A film roll must not run on when the pull stops, so its hub drags on a fixed friction face. That face is your part. The hub turns below it and carries a lining ring, 66 mm outside and 48 inside. The fixed spindle ends in a neck 16 mm in diameter with one flat, 6.5 mm from its axis; it leaves 7 mm of height above the lining. A coil spring, 24 mm outside, presses from above with up to 100 N, set by a nut. The drag torque reaches about 1 N m. Everything has to pass through the roll's 76 mm core. Dry and indoors; 300 a year.

The part has to stay still, slide down as the lining wears, and offer a flat face. A laser-cut disc of S235, 3 mm thick, does all three.

Its diameter is 66 mm, the same as the lining, so the lining wears evenly and no ridge forms; it also passes the 76 mm core. The hole is 16.4 mm with one flat 6.7 mm from the centre. That is 0.2 mm of play all round the neck, so the disc follows the spring and can settle flat on the lining. The flat takes the torque: with 4.7 mm of half-width, 1 N m puts about 215 N on its edge, over 3 mm of thickness.

The spring presses near the middle and the lining bears about 18 mm further out. Spread round the spring's rim, that bends the disc with 100 x 18 / (75 x 3² / 6) = 16 MPa, so it stays flat.

The part in build123d (millimetres):

```python
"""Brake disc."""

import math
from build123d import *

def sin(degrees):
    return math.sin(math.radians(degrees))


def tan(degrees):
    return math.tan(math.radians(degrees))


def both(size):
    return (-size, size)


BRAKE_T = 3
BRAKE_NECK = (16, 6.5, 10)


def outline(corners):
    """A face from its corners: (x, y), (x, y, radius), (x, y, -chamfer), or (x, y, "arc") for a point on the arc between its neighbours."""
    points = []
    for before, corner, after in zip(corners[-1:] + corners[:-1], corners, corners[1:] + corners[:1]):
        p, size = Vector(*corner[:2]), corner[2] if len(corner) > 2 else 0
        if size in (0, "arc"):
            points.append((p, size == "arc"))
            continue
        u, v = (Vector(*before[:2]) - p).normalized(), (Vector(*after[:2]) - p).normalized()
        half = u.get_angle(v) / 2
        back = size / tan(half) if size > 0 else -size
        points += [(p + u * back, False), *[(p + (u + v).normalized() * (size / sin(half) - size), True)] * (size > 0), (p + v * back, False)]
    runs = zip(points, points[1:] + points[:1], points[2:] + points[:2])
    face = Face(Wire([Edge.make_three_point_arc(a, b, c) if bulge else Edge.make_line(a, b)
                      for (a, on_arc), (b, bulge), (c, _) in runs if not on_arc and (b - a).length > 1e-6]))
    return face if face.normal_at().Z > 0 else -face


def rectangle(xs, ys, r=0):
    return outline([(xs[0], ys[0], r), (xs[1], ys[0], r), (xs[1], ys[1], r), (xs[0], ys[1], r)])


def turn(profile, mode=Mode.ADD):
    """Revolves corners (radius, z) about z."""
    revolve(Plane.XZ * outline(profile), Axis.Z, mode=mode)


def ring(bore, d, z0, z1, edge=0):
    turn([(bore / 2, z0, -edge if bore else 0), (d / 2, z0, -edge), (d / 2, z1, -edge), (bore / 2, z1, -edge if bore else 0)])


def flatted_hole(d, flat, t):
    """A plate's hole for a shaft with a flat on its +x side."""
    with BuildSketch() as hole:
        Circle(d / 2 + 0.1)
        add(rectangle((flat + 0.1, d), both(d)), mode=Mode.SUBTRACT)
    extrude(hole.sketch, t, mode=Mode.SUBTRACT)


with BuildPart() as disc:
    ring(0, 66, 0, BRAKE_T)
    flatted_hole(BRAKE_NECK[0] + 0.2, BRAKE_NECK[1] + 0.1, BRAKE_T)

result = disc.part
```
